In a small greased gearbox this gear takes the drive from one pin and hands it to the output gear. It turns freely on a fixed 2 mm pin. Depths are from the boss at the pin's front end.
- Output gear: 23 teeth, module 0.4, shift -0.35, axis 6.6 mm away, depth 0.2 to 3.2 mm. Step 2.3:1. It carries 0.25 N m at stall.
- Driving pinion: 10 teeth, module 0.4, shift +0.35, axis 6.4 mm away, depth 6.45 to 9.1 mm. Step 2.2:1.
- A wall from 4.4 to 6.4 mm deep has a 5.8 mm opening round the pin.
- Room behind the wall: 4.9 mm radius. The next gear on the pin starts at 8.65 mm.
- 40,000 a year.

The two steps fix a 10-tooth pinion and a 22-tooth wheel, both module 0.4. The pinion must reach through the wall, so it is 6.75 mm long and 5.08 mm across its tips, with 0.36 mm to the opening all round. The wheel, 9.32 mm across, follows 0.4 mm behind the wall.

At stall the output mesh carries 0.25 N m / 4.6 mm = 54 N over 3 mm of face, or 18 N/mm. The wheel sees 54 x 2.0 / 4.4 = 25 N, so a width of 1.8 mm keeps it lower, at 14 N/mm.

Ten teeth would be weak and undercut, so the pinion has a profile shift of +0.35. That also leaves 0.6 mm of steel between tooth root and bore.

The pinion's teeth run right up to the wheel, where a hob has no run-out. Moulding from steel powder makes both in one piece; it is then sintered, reamed to 2.03 mm for the pin, and hardened.

The model, in CadQuery:

```python
"""Fourth gear. z = 0 is the pinion's front end, at a depth of 0.05 mm from the boss; z runs toward the wheel."""

import cadquery as cq
from math import acos, atan2, cos, degrees, hypot, pi, radians, sin, tan

GEAR_BORE = 2.03
LEAD_IN = 0.2
PRESSURE_ANGLE, BACKLASH, ROOT_FILLET = 20, 0.04, 0.38  # the fillet in modules
SMALL_PINION, LARGE_WHEEL = (0.4, 10, 0.35), (0.4, 22, -0.35)
PIN_A_R, PIN_B_R, PIN_GAP, PIN_A_ANGLE = 6.2, 6.6, 6.4, 30
PIN_B_ANGLE = PIN_A_ANGLE - degrees(acos((PIN_A_R**2 + PIN_B_R**2 - PIN_GAP**2) / (2 * PIN_A_R * PIN_B_R)))
PIN_A = (PIN_A_R * cos(radians(PIN_A_ANGLE)), PIN_A_R * sin(radians(PIN_A_ANGLE)))
PIN_B = (PIN_B_R * cos(radians(PIN_B_ANGLE)), PIN_B_R * sin(radians(PIN_B_ANGLE)))
CLUSTERS = {
    4: (PIN_B, SMALL_PINION, LARGE_WHEEL, 4.85, 6.75, 1.8),
    3: (PIN_A, SMALL_PINION, LARGE_WHEEL, 11.25, 2.65, 1.4),
    2: (PIN_B, SMALL_PINION, (0.4, 20, -0.3), 13.45, 2.35, 1.2),
    1: (PIN_A, (0.4, 12, 0.3), (0.35, 22, 0.4), 15.35, 2.15, 1.2),
}


def polar(r, angle):
    return r * cos(radians(angle)), r * sin(radians(angle))


def tip_radius(gear):
    module, teeth, shift = gear
    return module * (teeth / 2 + 1 + shift)


def gear_outline(gear, z=0):
    """Involute spur teeth with rounded roots, the first one on +x."""
    module, teeth, shift = gear
    alpha = radians(PRESSURE_ANGLE)
    pitch, tip = module * teeth / 2, tip_radius(gear)
    base, root = pitch * cos(alpha), tip - 2.25 * module
    thickness = module * (pi / 2 + 2 * shift * tan(alpha)) - BACKLASH / 2

    def half_angle(r):
        roll = acos(min(base / r, 1))
        return degrees(thickness / (2 * pitch) + tan(alpha) - alpha - tan(roll) + roll)

    radius = ROOT_FILLET * module
    blend, foot = root + radius, half_angle(root + radius) + degrees(radius / root)
    start = max(base, blend)
    flank = [start + (tip - start) * share for share in (0, 0.15, 0.4, 0.7, 1)]
    step = 360 / teeth

    # middle of the root fillet, which leaves the root circle tangentially
    x, y = polar(blend, foot - half_angle(blend))
    chord, turn = hypot(x - root, y), atan2(x - root, y)
    x, y = root + chord / 2 * tan(turn / 2), chord / 2
    middle, middle_angle = hypot(x, y), foot - degrees(atan2(y, x))

    outline = cq.Workplane("XY", origin=(0, 0, z)).moveTo(*polar(root, -foot))
    for k in range(teeth):
        axis = k * step
        rise = [polar(r, axis - half_angle(r)) for r in flank]
        fall = [polar(r, axis + half_angle(r)) for r in flank]
        outline = outline.threePointArc(polar(middle, axis - middle_angle), polar(blend, axis - half_angle(blend)))
        if start > blend:
            outline = outline.lineTo(*rise[0])
        outline = (
            outline.threePointArc(rise[1], rise[2])
            .threePointArc(rise[3], rise[4])
            .threePointArc(polar(tip, axis), fall[4])
            .threePointArc(fall[3], fall[2])
            .threePointArc(fall[1], fall[0])
        )
        if start > blend:
            outline = outline.lineTo(*polar(blend, axis + half_angle(blend)))
        outline = outline.threePointArc(
            polar(middle, axis + middle_angle), polar(root, axis + foot)
        ).threePointArc(polar(root, axis + step / 2), polar(root, axis + step - foot))
    return outline.close()


stage = 4

_, pinion, wheel, _, length, width = CLUSTERS[stage]
result = (
    gear_outline(pinion)
    .extrude(length)
    .union(gear_outline(wheel, length).extrude(width))
    .faces("<Z")
    .workplane(origin=(0, 0, 0))
    .cskHole(GEAR_BORE, GEAR_BORE + 2 * LEAD_IN, 90)
)
```
